Upright stiffeners stand on the outside of a heavy cart's side walls. Each holds up the deck's overhang and backs the wall opposite an inner partition, and most give the crew a place to hook a lashing chain.

From the wall's outer face and the floor: the deck's underside is at 835 and overhangs the wall by 90. A flange at 170 stands out 50. Nothing may pass the deck's edge, where the cart brushes past racks. Long fillet welds run in both corners, wall to deck and wall to flange, and must not be interrupted. The chain pulls 20 kN outward and up round the deck's edge. Its hook is 30 thick and should go in at 700 to 780 above the floor.

The cart works indoors, with some rain. 480 a year.

At 480 a year this should be one laser cut with no further work, so it is flat S235, 12 mm thick and 665 mm high.

The top is 87 mm wide, 3 mm inside the deck's edge, and stays so for 130 mm to make room for the hook. Below that it tapers to 45 mm, which stands on the flange with 5 mm left for a weld.

The hole is 40 mm, for a 30 mm hook, at 748 mm above the floor. It sits in the middle of the width, with 23.5 mm of steel on each side. An outward pull shears two such strips: 20,000 / (2 × 23.5 × 12) = 35 MPa.

Both corners at the wall are cut off by 12 mm, so the long welds pass behind the rib.

CAD program (OpenSCAD, mm):

```openscad
// Rib.

$fn = 96;

DECK_Z = 850;
PLATE = 15;
RIB_T = 12;
UNDER_Z = DECK_Z - PLATE;
FLANGE_Z = 155;
WEB_Z = FLANGE_Z + PLATE;
RIB_TOP = 87;
RIB_FOOT = 45;
RIB_STRAIGHT = 130;
SNIPE = 12;
LASH_D = 40;
LASH_Z = 748;

foot_z = WEB_Z;

linear_extrude(RIB_T)
    difference() {
        polygon([
            [SNIPE, foot_z],
            [RIB_FOOT, foot_z],
            [RIB_TOP, UNDER_Z - RIB_STRAIGHT],
            [RIB_TOP, UNDER_Z],
            [SNIPE, UNDER_Z],
            [0, UNDER_Z - SNIPE],
            [0, foot_z + SNIPE]
        ]);
        translate([RIB_TOP / 2, LASH_Z])
            circle(d = LASH_D);
    }
```
